This frame holds the servo and the pivot post of a two-finger gripper whose fingers mesh by teeth. Datum: centre of the wrist's flat web, x across, y up, z toward the fingertips.
- Four M2 screws on a 10 mm square come through the web and reach 3 mm beyond it.
- Finger pivots: x = ±11, z = 16.5. The teeth allow 22 ±0.18 mm between them.
- A micro servo stands shaft upward at x = 11. Its case spans x = -5.5 to 16.9 and is 12 mm wide. Its ears bear upward at y = -16.1, with close 2.05 mm holes at x = -8.2 and 19.6.
- The post at x = -11 hangs from a face at y = 8.5 by a 3.46 mm spigot, 1.2 mm long, with a screw from above.
- The servo's horn screw is driven from above.
- Two leads are tied here.
- Stall torque is 0.18 N m; 3,000 frames a year.

The centre distance of the teeth governs this part. Servo and post sit on different levels, so a U carries both: a top plate for the post and a lower shelf for the servo, bent from one piece of laser-cut 1.5 mm 5052-H32.

Bending can't be trusted to hold 0.18 mm between two flanges. The post's 3.5 mm hole is therefore reamed, and the servo's M2 threads cut, in one jig after bending. These three holes are left out of the laser cutting and drilled in the same jig first, since a reamer and a tap follow the hole they find. The screws fill the ears' holes and so place the shaft. The servo's window is 0.3 mm clear all round and places nothing.

The servo goes in from below. Above its shaft the top plate has an 8 mm hole for the horn screw and its driver. The web is tapped M2 for the wrist's screws.

The shelf narrows to 35.3 mm beyond the web, just past the servo's screws. Two slots through the upper bend, 2.4 mm wide, take a cable tie.

CAD program (FreeCAD, mm):

```python
"""Gripper frame. The web's outer face lies on z = 0; the top plate is at +y, the servo shelf at -y."""

import math

import FreeCAD as App
import Part
from FreeCAD import Vector

SHEET = 1.5
BEND_R = 1.5  # least inside radius of 5052-H32
BEND = BEND_R + SHEET
CENTRE_HOLE = 8  # passes the horn's centre screw and its driver
WEB_PITCH = 10  # four screws in a square join brackets web to web
SQUARE = [(sx * WEB_PITCH / 2, sy * WEB_PITCH / 2) for sx in (1, -1) for sy in (1, -1)]
MICRO_L, MICRO_W, MICRO_AXIS = 22.4, 12, 5.9
MICRO_EAR_T = 2.4
MICRO_PITCH = 27.8
MICRO_BOSS = 10.3
MICRO_MID = MICRO_AXIS - MICRO_L / 2
MICRO_HOLES = (MICRO_MID + MICRO_PITCH / 2, MICRO_MID - MICRO_PITCH / 2)
SEAT_PLAY = 0.3  # a side, round a servo case
SMALL_HORN = (19, 2.2, 8, 4.4)
MICRO_HORN_FACE = MICRO_BOSS + 0.3 + SMALL_HORN[3]
FORK_AXIS = 22.5
MODULE, TEETH = 2, 11
PIVOT_X, PIVOT_Z = MODULE * TEETH / 2, 39
FINGER_T = 2
FRAME_W, FRAME_TOP, FRAME_END, FRAME_R = 39, 10, 46.5, 9
POST_L = 10
SPIGOT_D = 3.5
FINGER_TOP = FRAME_TOP - SHEET - POST_L
GRIP_SERVO_Y = FINGER_TOP - FINGER_T - MICRO_HORN_FACE
SHELF_Y = GRIP_SERVO_Y + MICRO_EAR_T  # the shelf's underside
SHELF_LEFT, SHELF_RIGHT, SHELF_END, SHELF_R = -12.3, 23, 47.5, 4.5
SHELF_FLARE = (27, 33)
TIE_SLOT_X, TIE_SLOT_W, TIE_SLOT_L, TIE_SLOT_END = 10, 2.4, 4, 4.6
XZ = App.Rotation(Vector(1, 0, 0), 90)
YZ = App.Rotation(Vector(1, 1, 1), 120)


def channel(plane, width, height):
    """Section of a bent U: the web's outer face lies on the plane's x axis, the legs rise along its y."""
    outer, inner = width / 2, width / 2 - SHEET
    return rounded(plane, [(outer, height, 0), (outer, 0, BEND), (-outer, 0, BEND), (-outer, height, 0),
                           (-inner, height, 0), (-inner, SHEET, BEND_R), (inner, SHEET, BEND_R), (inner, height, 0)])


def rounded(plane, corners):
    """A polygon of (x, y, radius) corners."""
    points = [plane.multVec(Vector(x, y, 0)) for x, y, radius in corners]
    bends = []
    for i, (x, y, radius) in enumerate(corners):
        corner = points[i]
        if not radius:
            bends.append((corner, corner, corner))
            continue
        back = (points[i - 1] - corner).normalize()
        ahead = (points[(i + 1) % len(points)] - corner).normalize()
        angle = back.getAngle(ahead) / 2
        reach = radius / math.tan(angle)
        middle = corner + (back + ahead).normalize() * (radius / math.sin(angle) - radius)
        bends.append((corner + back * reach, middle, corner + ahead * reach))
    edges = []
    for i, (start, middle, end) in enumerate(bends):
        last = bends[i - 1][2]
        if last.distanceToPoint(start) > 1e-6:  # two bends may meet without a straight
            edges.append(Part.LineSegment(last, start).toShape())
        if corners[i][2]:
            edges.append(Part.Arc(start, middle, end).toShape())
    return Part.Face(Part.Wire(edges))


def rounded_rectangle(plane, x, y, width, height, radius):
    return rounded(plane, [(x + sx * width / 2, y + sy * height / 2, radius)
                           for sx, sy in ((1, -1), (1, 1), (-1, 1), (-1, -1))])


def both_sides(half):
    return half + [(-x, y, radius) for x, y, radius in reversed(half)]


def web_holes(screw_hole):
    """The pattern by which brackets are screwed web to web, while the jig's pilot stands in the centre hole"""
    return [Part.makeCylinder(CENTRE_HOLE / 2, SHEET)] + [
        Part.makeCylinder(screw_hole / 2, SHEET, Vector(x, y, 0)) for x, y in SQUARE]


GRIP_SERVO_SCREWS = [PIVOT_X + hole for hole in MICRO_HOLES]

half, pivot = FRAME_W / 2, PIVOT_Z - FORK_AXIS
top_end, shelf_end, flare_from, flare_to = (z - FORK_AXIS for z in (FRAME_END, SHELF_END, *SHELF_FLARE))
top_plane = App.Placement(Vector(0, FRAME_TOP, 0), XZ)
shelf_plane = App.Placement(Vector(0, SHELF_Y, 0), XZ)
web_plane = App.Placement(Vector(-half, (FRAME_TOP + SHELF_Y) / 2, 0), YZ)
down, up = Vector(0, -1, 0), Vector(0, 1, 0)

web = channel(web_plane, FRAME_TOP - SHELF_Y, BEND).extrude(Vector(FRAME_W, 0, 0))
top = rounded(top_plane, both_sides([(half, BEND, 0), (half, top_end, FRAME_R)])).extrude(down * SHEET)
shelf = rounded(shelf_plane, [(half, BEND, 0), (half, flare_from, 2), (SHELF_RIGHT, flare_to, 2), (SHELF_RIGHT, shelf_end, SHELF_R), (SHELF_LEFT, shelf_end, SHELF_R),
                              (SHELF_LEFT, flare_to, 2), (-half, flare_from, 2), (-half, BEND, 0)]).extrude(up * SHEET)
frame = web.multiFuse([top, shelf]).removeSplitter()

cuts = [
    Part.makeCylinder(CENTRE_HOLE / 2, TIE_SLOT_L, Vector(PIVOT_X, FRAME_TOP, pivot), down),
    Part.makeCylinder(SPIGOT_D / 2, TIE_SLOT_L, Vector(-PIVOT_X, FRAME_TOP, pivot), down),  # reamed for the post's spigot
]
for x in (TIE_SLOT_X, -TIE_SLOT_X):  # cable tie slots through the bend
    cuts.append(rounded_rectangle(top_plane, x, 0, TIE_SLOT_W, 2 * TIE_SLOT_END, 0.3).extrude(down * TIE_SLOT_L))
# micro servo window
cuts.append(rounded_rectangle(shelf_plane, PIVOT_X + MICRO_MID, pivot,
                              MICRO_L + 2 * SEAT_PLAY, MICRO_W + 2 * SEAT_PLAY, 0.8).extrude(up * SHEET))
for x in GRIP_SERVO_SCREWS:  # M2
    cuts.append(Part.makeCylinder(2 / 2, SHEET, Vector(x, SHELF_Y, pivot), up))
cuts += web_holes(2)  # M2

result = frame.cut(cuts).removeSplitter()
Part.show(result)
```
